We need the chassis of a 100 g toy quadcopter, 100,000 a year: it carries four rotor arms, the battery, two cameras and the electronics. With x sideways and y aft from the midpoint of the rotors, and z from the underside of the front feet, the front arms sit at z 29.8 on (±9.9, −30.0), (±14.8, −22.2) and (±6.9, −22.7), the rear arms at z 43.4 on (±9.7, 30.6), (±6.7, 39.3) and (±2.1, 32.9); in a landing the first two points of an arm are pulled up with 40 N together and the third is pressed down with 34 N. The battery, 22.4 wide and 12.9 high, slides in from the tail to y −18 with its underside at z 25.4, the circuit board lies at z 41.8, the rear guard rings (82 mm across, centred on (±49, 49)) start at z 40.8, and a 0.9 W video module standing upright at y −29 needs air.

The arms' loads need a stiff box, yet the battery has to pass through it. So this is a tub in 0.9 mm ABS whose rear third is closed by a deck over the battery. Injection moulding forms it, with one slide for the battery's tunnel and one on each side for the vents; the tunnel widens toward the stern so that its slide draws out.

The deck's top is at z 39.55, which passes 1.25 mm under the rear rings. Two cross beams on it join the rear arms' bosses, so the left and right arms partly balance each other. In the bow, a bulkhead joins the two inner front seats, and ribs run from there to the outer bosses.

Bosses are 3.2 mm across with 1.1 mm pilots for 1.4 mm thread-forming screws. The video module stands in two grooved posts, with slots in the belly under both its faces. Four slanted vents in each flank let the air out. They lie between z 38.9 and 45.9, above the battery, the front two ahead of the deck and the rear two above it: 6.9 mm lower, the battery would stand 0.2 mm behind them and cover all but the tips of the rear ones, and they would pass hardly any.

The model, in build123d:

```python
"""Lower shell."""

from functools import cache
from math import hypot, radians, tan
from build123d import *

WALL = 0.9
DRAFT = 0.7  # of ribs, bosses and pins
FAR = 80
BOARD_SCREW = 4
PILOT_D, CLEAR_D, WELL_D = 1.1, 1.6, 3.1
PILOT_DEPTH, FRAME_PILOT = 4.8, 4.3  # 0.5 or more past the tip
BOSS_D, EYE_OUT, SEAT_T = 3.2, 3.6, 1.1  # a boss, an eye, and the plastic under a sunk head
SNAP_PLAY = 0.15  # behind a barb, so that it always drops in
ROTOR_AT, REAR_LIFT = 49, 13.6  # drawn level, as it hovers; on the floor it rests 8 degrees nose up
FRONT_TURN, REAR_TURN = 148, 199
ROTORS = {
    "front left": Location((ROTOR_AT, -ROTOR_AT, 0), FRONT_TURN),
    "front right": Location((-ROTOR_AT, -ROTOR_AT, 0), 180 - FRONT_TURN),
    "rear right": Location((-ROTOR_AT, ROTOR_AT, REAR_LIFT), 180 - REAR_TURN),
    "rear left": Location((ROTOR_AT, ROTOR_AT, REAR_LIFT), REAR_TURN),
}
FRONT, REAR = list(ROTORS.values())[:2], list(ROTORS.values())[2:]
RING_OUT = 41
TONGUE_HALF = 2.9
LUG_LOW = 26.05
TONGUE_LOW = 29
EAR_LOW = 29.8
EAR_R, EAR_SIDE, HEEL_R = 43.2, 4.6, 49.6
DECK_EDGE_R = 1
ANTICLOCKWISE, CLOCKWISE = 1, -1  # seen from above
HANDS = (CLOCKWISE, ANTICLOCKWISE) * 2  # of the rotors in turn
PIPS = {CLOCKWISE: 1, ANTICLOCKWISE: 2}  # on each blade, and on the hull beside the rotor that takes it
PIP_D, PIP_H, PIP_PITCH = 0.9, 0.3, 1.8
WING = [(-56, 59.5, 62.5, 41.5), (-48, 50, 54.2, 41.5), (-40, 39.8, 46.2, 41.5), (-31, 29.3, 37, 41.5),
        (-22, 19.5, 28, 42.3), (-15, 13.7, 22, 43.3), (-8, 11.1, 18, 44.2), (0, 10, 15.9, 45),
        (10, 9.1, 14.5, 45.8), (20, 8.3, 13.4, 46.7), (30, 7.5, 12.2, 47.8), (40, 6.7, 10.2, 48.2),
        (50, 5.7, 8.9, 48.2), (60, 4.8, 8.3, 48.2), (70, 3.8, 7.7, 48.2)]
NOSE_LOW = 31.5
CHINE, BILGE_R, TAIL_BILGE = 39.55, 2.2, 1.4
BOW = [(-41, 7.4, 8.4, 8.7, 21), (-39, 7.8, 8.9, 9.2, 21), (-35, 8.9, 10.2, 10.5, 21), (-29, 11.4, 12.6, 13, 21),
       (-23, 14.4, 15.7, 16.4, 21.4), (-17, 14.6, 16, 17.2, 22.8), (-10, 13.2, 14.6, 17.2, 24.1),
       (-3, 12.2, 12.7, 16, 24.4), (1, 12.1, 12.4, 15.4, 24.4), (3, 12.1, 12.35, 15.1, 24.4)]
BAY = [BOW[-1], (22.5, 12.1, 12.35, 12.8, 24.4), (52.5, 12.4, 12.65, 12.8, 24.1)]
TAIL = [(41.4, 7.85, 37.9), (52, 7.85, 37.9), (59, 7.7, 42), (65, 6.8, 45), (68, 4, 46)]  # (y, half width, bottom)
DECK_Y, DECK_LOW, STERN_Y = BAY[1][0], 38.35, 52  # the deck over the battery
SIDE_FROM, SIDE_TO = -25, 29.5  # where the side reaches up to the upper shell
VENTS, VENT_Y, VENT_Z = 4, 14.2, 41.9  # they open above the battery and the deck
VENT_PITCH, VENT_RISE = 3, 0.35
VENT_L, VENT_W, VENT_SLANT = 7.4, 1.1, 40
TAIL_SCREW, TAIL_SEAT, HEEL_SEAT = (0, 59), 46.2, 27.7
RIB_T, BEAM_Y, BEAM_TOP = 1, 28.7, 46.6  # ribs tie the bosses of the spars to each other and to the sides
INTAKES = [(-25.8, 4, (-3.3, -1.1, 1.1, 3.3)), (-33, 4.6, (-5.7, 5.7)), (-38.5, 2.8, (-2.2, 0, 2.2))]
HULL_PIPS = (8, -14, 34)  # x, and y at the front and at the rear
LEG_Y = 44.8
LEG_W = 5
LEG_HOOK = 33
KEEL = BAY[2][4]
LENS_D = 4.4
CAMERA_W = 6.5
CAMERA_SCREW = (5.1, -37.6)
CAMERA_EAR = 29.2
BELLY_Y, BELLY_Z = -32.6, BOW[0][4] + WALL + 0.2  # the second camera looks down
POCKET_TOP = 24
VIDEO_Y = -29
VIDEO_LOW = 26.3
VIDEO_W = 14
VIDEO_T = 0.8
GROOVE_TOP = 33
PACK_FRONT = -18
LATCH_BARB = 49.8
BARB_X = 4.5
BARB_W = 3
BARB_L = 2.8
SOCKET_FACE = PACK_FRONT - 0.6
PLUG_GAP = 0.4
PLUG_W = 6.8
PLUG_T = 2
PLUG_HELD = 37
PLUG_Y = SOCKET_FACE - PLUG_GAP - 2
BOARD_Z = 41.8
BOARD_SCREWS = [(13, -14), (-13, -14), (8, 25.2), (-8, 25.2)]


def both(x, y):
    return [(x, y), (-x, y)]


def ear(rotor, side):
    """Where a screw of that rotor's spar stands, in plan: in an ear, or with side 0 in the tongue's heel."""
    at = (rotor * Pos(EAR_R if side else HEEL_R, side * EAR_SIDE)).position
    return at.X, at.Y


FRONT_EARS = [ear(rotor, side) for rotor in FRONT for side in (1, -1)]
FRONT_HEELS = [ear(rotor, 0) for rotor in FRONT]  # the shell's front screws pass through these
REAR_EARS = [ear(rotor, side) for rotor in REAR for side in (1, -1, 0)]


def post(d, low, top, draft=DRAFT, at=(0, 0)):
    """A round boss or pin, d across at top; it widens toward low, which may be the higher end."""
    height = abs(top - low)
    plane = Plane((*at, low), z_dir=(0, 0, 1 if top > low else -1))
    if not draft:
        return Solid.make_cylinder(d / 2, height, plane)
    return Solid.make_cone(d / 2 + height * tan(radians(draft)), d / 2, height, plane)


def pilot(mouth, end, at):
    """A drafted hole for a thread-forming screw, of its size halfway down."""
    draft = 0.55
    return post(PILOT_D - abs(end - mouth) * tan(radians(draft)), mouth, end, draft, at)


def rounded(solid, radius, end):
    """The solid with its lowest (0) or highest (-1) edges rounded."""
    return solid.fillet(radius, solid.edges().group_by(Axis.Z)[end])


def drawn_out(curve, corners, radius=0):
    """A curve at x = -FAR, rounded at its end, closed through corners of (y, z) and drawn out to the other side."""
    rest = Wire.make_polygon([curve @ 1, *[(-FAR, y, z) for y, z in corners], curve @ 0], close=False)
    side = Face(Wire([curve, *rest.edges()]))
    if radius:
        side = side.fillet_2d(radius, side.vertices().sort_by_distance(curve @ 1)[:1])
    return Solid.extrude(side, (2 * FAR, 0, 0))


def across(points):
    """A polygon of (y, z), drawn out to both sides."""
    return Solid.extrude(Face(Wire.make_polygon([(-FAR, y, z) for y, z in points])), (2 * FAR, 0, 0))


def below_rim(lift=0.0):
    """All that lies under the seam between the two shells."""
    seam = Edge.make_spline([(-FAR, y, z + lift) for y, _, _, z in WING], [(0, 1, 0), (0, 1, 0)])
    return drawn_out(seam, [(FAR + 20, (seam @ 1).Z), (FAR + 20, 0), (-FAR, 0), (-FAR, (seam @ 0).Z)])


def tongue_room(rotor, top):
    """Room for a spar's tongue and, higher up, for its ears."""
    with BuildPart() as room:
        for low, half in ((LUG_LOW - 0.15, TONGUE_HALF + 0.15), (EAR_LOW, EAR_SIDE + EYE_OUT / 2 + 0.2)):
            with BuildSketch(Plane.XY.offset(low)):
                with Locations((RING_OUT, 0)):
                    Rectangle(8.6, 2 * half)
            extrude(amount=top - low, taper=-DRAFT)
    return rotor * room.part


def rim_z(y):
    a, b = next((a, b) for a, b in zip(WING, WING[1:]) if y <= b[0])
    return a[3] + (b[3] - a[3]) * (y - a[0]) / (b[0] - a[0])


def tub_section(y, side, radius):
    """A closed section at y from the (x, z) of one side, bottom first, with round bilges."""
    face = Face(Wire.make_polygon([(x, y, z) for x, z in side] + [(-x, y, z) for x, z in side[::-1]]))
    return face.fillet_2d(radius, face.vertices().group_by(Axis.Z)[0]).outer_wire()


def hull_sections(rows, inset, past=0.0):
    sections = []
    for k, (y, low, chine, rim, bottom) in enumerate(rows):
        a, b = (row if row in BOW[:-2] else rows[k] for row in (rows[max(k - 1, 0)], rows[min(k + 1, len(rows) - 1)]))
        w = inset * (hypot(1, (b[2] - a[2]) / (b[0] - a[0])) if b[0] > a[0] else 1)
        flare = (rim - chine) / (rim_z(y) - CHINE)
        top = rim_z(y) + 1 + inset
        side = [(low - w, bottom + inset), (chine - w, CHINE + inset * flare / 2),
                (chine + flare * (top - CHINE) - w * hypot(1, flare), top)]
        sections.append(tub_section(y - past * (k == 0), side, BILGE_R - inset))
    return sections


@cache
def hull_body(inset, rear=len(BAY)):
    """The flowing bow and the straight battery bay, as far back as that row of BAY."""
    bow = Solid.make_loft(hull_sections(BOW, inset, inset / 3))
    return bow + Solid.make_loft(hull_sections(BAY[:rear], inset), ruled=True)


def tail_body(inset):
    """The boom behind the deck: its outside narrows upward and its inside widens, both for draft."""
    sections = []
    for (y, half, bottom), shift in zip(TAIL, (-1, 0.8, 0, 0, -1)):
        floor, foot, draft = (max(bottom + 1.25 * inset, CHINE), half - inset - 0.3, 0.15) if inset else (bottom, half, -0.15)
        sections.append(tub_section(y + shift * inset, [(foot, floor), (foot + draft, 50 + inset)], TAIL_BILGE - inset))
    return Solid.make_loft(sections, ruled=True)


def above_hull(under_rim, drop=0.0):
    """All that lies over the hull's rim, which steps down at the nose and beside the rear rings."""
    return (across([(-FAR, NOSE_LOW - drop), (SIDE_FROM - 0.3, NOSE_LOW - drop), (SIDE_FROM + 0.3, 60), (-FAR, 60)])
            + across([(SIDE_TO + 0.3, CHINE - drop), (FAR, CHINE - drop), (FAR, 60), (SIDE_TO - 0.3, 60)])
            + (across([(-FAR, 40), (FAR, 40), (FAR, 60), (-FAR, 60)]) - under_rim))


def hull_ends():
    """What lies ahead of the bow and behind the stern."""
    return [across([(BOW[0][0] + 0.25, 19), (BOW[0][0], 32), (-FAR, 32), (-FAR, 19)]),
            across([(STERN_Y - 0.3, 20), (FAR, 20), (FAR, 41), (STERN_Y + 0.1, 41)])]


def deck_z(y):
    """The underside of the deck, which rises toward the stern as the floor falls."""
    (y0, *_, z0), (y1, *_, z1) = BAY[1:]
    return DECK_LOW + (z0 - z1) * (y - y0) / (y1 - y0)


def tunnel():
    """The battery's way under the deck. It widens toward the stern, for its slide."""
    (y0, low0, chine0, _, z0), (y1, low1, chine1, _, z1) = BAY[1:]
    wall = WALL + 0.04
    def section(y):
        t = (y - y0) / (y1 - y0)
        low, chine, z = low0 + (low1 - low0) * t, chine0 + (chine1 - chine0) * t, z0 + (z1 - z0) * t
        return tub_section(y, [(low - wall, z + wall), (chine - wall, deck_z(y))], BILGE_R - wall)
    return Solid.make_loft([section(y0 - 0.2), section(STERN_Y + 3)], ruled=True)


def side_holes():
    """Vents, and the slots for the rear legs' hooks."""
    with BuildPart() as holes:
        with BuildSketch(Plane.YZ):
            with Locations(*[(VENT_Y + k * VENT_PITCH, VENT_Z + k * VENT_RISE) for k in range(VENTS)]):
                SlotOverall(VENT_L, VENT_W, rotation=90 + VENT_SLANT)
            with Locations((LEG_Y, LEG_HOOK + 0.9)):
                Rectangle(LEG_W + 0.4, 1.9 + 2 * SNAP_PLAY)
        extrude(amount=20, both=True)
    return holes.part


FLOOR_BOSSES = [*[(at, EAR_LOW, FRAME_PILOT + 0.3) for at in FRONT_EARS], *[(at, BOARD_Z, BOARD_SCREW) for at in BOARD_SCREWS[:2]],
                *[(at, CAMERA_EAR, PILOT_DEPTH) for at in both(*CAMERA_SCREW)]]
DECK_BOSSES = [*[(at, EAR_LOW + REAR_LIFT, FRAME_PILOT) for at in REAR_EARS], *[(at, BOARD_Z, BOARD_SCREW) for at in BOARD_SCREWS[2:]]]
WELLS = [(at, BOW[4][4] + 0.4, HEEL_SEAT, EAR_LOW) for at in FRONT_HEELS] + [(TAIL_SCREW, 41, TAIL_SEAT, TAIL_SEAT + SEAT_T)]
TAIL_WAIST = 43  # where the tail's well is widest


def latch_windows():
    """For the pack's two barbs."""
    with BuildPart() as windows:
        with Locations(*[(x, y, KEEL - 1) for x, y in both(BARB_X, LATCH_BARB + 0.3)]):
            Box(BARB_W + 0.8, BARB_L + 0.8, 1.2 + WALL, align=(Align.CENTER, Align.MAX, Align.MIN))
    return windows.part


def rib(start, end, low, top, thickness=RIB_T):
    """A drafted rib between two places in plan."""
    run = Vector(end) - Vector(start)
    with BuildPart() as plate:
        with BuildSketch(Plane((*start, top), x_dir=run, z_dir=(0, 0, 1))):
            Rectangle(run.length, thickness, align=(Align.MIN, Align.CENTER))
        extrude(amount=low - top, taper=-0.5)
    return plate.part


def grooved_posts(y, width, thickness, stop, top):
    """Two posts whose grooves take the edges of an upright plate, down to the height stop."""
    with BuildPart() as posts:
        with BuildSketch(Plane((0, y, top))):
            with Locations(*both(width / 2 + 0.05, 0)):
                Rectangle(2 * WALL, thickness + 0.2 + 2 * WALL)
        extrude(amount=BOW[0][4] - top, taper=-0.5)
        for low, taper in ((stop, 0.5), (top - 0.6, 25)):
            with BuildSketch(Plane((0, y, low))):
                Rectangle(width + 0.05, thickness + 0.1)
            extrude(amount=top - low, taper=-taper, mode=Mode.SUBTRACT)
    return posts.part


def bow_ribs():
    """Under the front spars: a bulkhead through both heels, and ties from each heel to its ears and the plug's post, and along the side.
    A web joins each forward ear's boss to the video module's post."""
    floor, under, y = BOW[0][4], LUG_LOW - 0.2, FRONT_HEELS[0][1]
    ribs = [rib(*both(FRONT_HEELS[0][0] - 2, y), floor, HEEL_SEAT + SEAT_T)]
    for heel, forward, outer, board in zip(FRONT_HEELS, FRONT_EARS[::3], FRONT_EARS[1:3], BOARD_SCREWS):
        ribs += [rib(heel, outer, floor, under, 2 * RIB_T), rib(heel, forward, floor, under, 1.4 * RIB_T),
                 rib(heel, (heel[0] * 0.55, y), floor, HEEL_SEAT + SEAT_T, 2.4 * RIB_T),
                 rib(outer, (outer[0] * 0.92, board[1]), floor, EAR_LOW - 0.1, 1.6 * RIB_T),
                 rib((forward[0] * 0.78, VIDEO_Y), (forward[0] * 0.9, VIDEO_Y), floor, EAR_LOW - 0.1, VIDEO_T + 2 * WALL)]
    return ribs


def deck_ribs():
    """Two beams across the deck carry the rear spars' heels between them; a third rib, at the deck's front edge, props the board."""
    under, level = TONGUE_LOW + REAR_LIFT - 0.15, EAR_LOW + REAR_LIFT - 0.1
    fore, aft, heel = REAR_EARS[3:]
    ribs = [rib(*both(BAY[1][2] - WALL / 2, BEAM_Y), CHINE, level), rib(*both(fore[0] - 2.2, BEAM_Y), CHINE, BEAM_TOP),
            rib(*both(*aft), CHINE, level), rib(*both(aft[0] - 2.2, aft[1]), CHINE, BEAM_TOP),
            rib(*both(*heel), CHINE, under, 2 * RIB_T), rib((0, heel[1]), (0, aft[1]), CHINE, under, 1.6 * RIB_T),
            rib(*both(BOARD_SCREWS[2][0] - 4, DECK_Y + RIB_T), CHINE, BOARD_Z)]
    for way in (1, -1):
        ribs += [rib((way * heel[0], BEAM_Y), (way * heel[0], heel[1]), CHINE, under),
                 rib((way * aft[0], aft[1]), (way * (TAIL[0][1] - 0.7), TAIL[0][0] + 0.5), CHINE, level)]
    return ribs


def deck_chamfers():
    """They clear the fillets of the rear spars."""
    x, size = hull_half(CHINE), DECK_EDGE_R / 2 + 0.2
    with BuildPart() as chamfers:
        with BuildSketch(Plane.XZ.offset(-SIDE_TO - 0.5)):
            Polygon((x - size - 0.2, CHINE + 0.1), (x + 0.1, CHINE - size - 0.2), (x + 0.1, CHINE + 0.1), align=None)
            mirror(about=Plane.YZ)
        extrude(amount=SIDE_TO + 2 - LEG_Y)
    return chamfers.part


def hull_pips():
    """On the belly, beside each rotor: as many as on the blades that it takes."""
    x, front, rear = HULL_PIPS
    pips = []
    for rotor, hand in zip(ROTORS.values(), HANDS):
        y = front if rotor in FRONT else rear
        a, b = next((a, b) for a, b in zip(BOW + BAY[1:], BOW[1:] + BAY[1:]) if y <= b[0])
        belly, way = a[4] + (b[4] - a[4]) * (y - a[0]) / (b[0] - a[0]), 1 if rotor.position.X > 0 else -1
        pips += [post(PIP_D, belly + WALL / 2, belly - PIP_H, 0, (way * (x - k * PIP_PITCH), y)) for k in range(PIPS[hand])]
    return pips


@cache
def make_lower_shell():
    floor, tube = BOW[0][4] + WALL, WELL_D + 2 * WALL
    over_deck = hull_body(WALL) & across([(DECK_Y - 1, CHINE), (FAR, CHINE), (FAR, 60), (DECK_Y - 1, 60)])
    with BuildPart() as hull:
        # the tub with its deck, the tail, and the openings
        add(hull_body(0))
        add([hull_body(WALL, 2) + over_deck, above_hull(below_rim()), *hull_ends()], mode=Mode.SUBTRACT)
        add((tail_body(0) - tail_body(WALL)) & below_rim())
        add([tunnel(), side_holes(), latch_windows(), deck_chamfers()], mode=Mode.SUBTRACT)

        # inside the bow: bosses, ribs, the belly camera's pocket, and grooves for the video module and the battery plug
        with BuildSketch(Plane((0, BELLY_Y, floor - 0.3))):
            Rectangle(CAMERA_W + 2.1, CAMERA_W + 2.1)
        extrude(amount=POCKET_TOP - floor + 0.3, taper=0.6)
        inside = [*[post(BOSS_D, floor - 1, top, at=at) for at, top, _ in FLOOR_BOSSES], *bow_ribs(),
                  *[post(tube, floor - 1, seat + SEAT_T, at=at) for at, _, seat, _ in WELLS[:2]],
                  grooved_posts(VIDEO_Y, VIDEO_W, VIDEO_T, VIDEO_LOW, GROOVE_TOP), grooved_posts(PLUG_Y, PLUG_W, PLUG_T, HEEL_SEAT, PLUG_HELD)]
        add([body & hull_body(WALL / 2) for body in inside])
        add([tongue_room(rotor, FAR) for rotor in FRONT], mode=Mode.SUBTRACT)
        add([post(BOSS_D, seat + SEAT_T, top, at=at) for at, _, seat, top in WELLS[:2]])
        # the outer ears' bosses swell out of the sides
        add([rounded(post(BOSS_D - 0.15, EAR_LOW, EAR_LOW - FRAME_PILOT - 1.3, at=at), 0.8, 0) for at in FRONT_EARS[1:3]])

        # on the deck and in the tail
        add([*[post(BOSS_D, CHINE, top, at=at) for at, top, _ in DECK_BOSSES], *deck_ribs(), *hull_pips()])
        at, low, _, top = WELLS[2]
        add([post(tube + 0.1, TAIL_WAIST, low, at=at), post(tube + 0.05, TAIL_WAIST, top, at=at)])

        with BuildSketch(Plane((0, BELLY_Y, BELLY_Z))):
            Rectangle(CAMERA_W + 0.2, CAMERA_W + 0.2)
        extrude(amount=POCKET_TOP - floor, taper=-0.6, mode=Mode.SUBTRACT)
        holes = [post(LENS_D + 0.3, floor - 2, floor + 1, 0, (0, BELLY_Y))]
        holes += [pilot(top, top - depth, at) for at, top, depth in FLOOR_BOSSES + DECK_BOSSES]
        holes += [post(WELL_D, low - 3, seat, at=at) + post(CLEAR_D, seat, top, 0, at) for at, low, seat, top in WELLS]
        add(holes, mode=Mode.SUBTRACT)
        with BuildSketch(Plane.XY.offset(floor - 2)):
            for y, length, places in INTAKES:
                with Locations(*[(x, y) for x in places]):
                    SlotOverall(length, VENT_W, rotation=90)
        extrude(amount=2.8, mode=Mode.SUBTRACT)
    return hull.part


def hull_half(z):
    """Half the hull's width at the rear legs."""
    _, low, chine, _, bottom = BAY[2]
    return low + (chine - low) * (z - bottom) / (CHINE - bottom)


result = make_lower_shell()
```
